The core of a small motor's rotor is a 30 mm pack of these sheets, pressed on a shaft whose knurl measures 10.1 mm over its crests. Four arc magnets are glued round the pack, each 3 mm thick, 81 degrees wide and 9.2 mm in inside radius from the shaft's axis, and they need to be spaced evenly without a jig. The pack passes up to 1 N m from magnets to shaft, at 4,000 rpm, and 1.2 million sheets are used a year.

The sheet closes the magnets' field between neighbouring poles and passes their torque to the shaft. I stamp it from 0.5 mm M400-50A, a common motor steel, in a progressive die.

The outside is 18.3 mm, which leaves 0.05 mm for glue under the magnets. The 10 mm bore is 0.1 mm under the knurl's crests, so the pack grips when it is pressed on. That leaves a ring 4.15 mm wide for the field.

Four arcs of 81 degrees leave gaps of 9 degrees, or 1.4 mm at their inner edge. A rib 1.2 mm wide stands in each gap and sets the spacing, with about 0.1 mm of play on either side. It is only 0.8 mm high, against magnets of 3 mm, so that little of the field leaks through it from pole to pole.

CAD program (build123d, mm):

```python
"""Rotor lamination."""

from build123d import *

SHEET_T = 0.5
POLES = 4
CORE_D, CORE_BORE = 18.3, 10
KEY_W, KEY_H = 1.2, 0.8  # ribs of the core that space the magnets

with BuildPart() as lamination:
    with BuildSketch():
        Circle(CORE_D / 2)
        with PolarLocations(CORE_D / 2, POLES, 180 / POLES):
            RectangleRounded(2 * KEY_H, KEY_W, SHEET_T / 2)
        Circle(CORE_BORE / 2, mode=Mode.SUBTRACT)
    extrude(amount=SHEET_T)

result = lamination.part
```
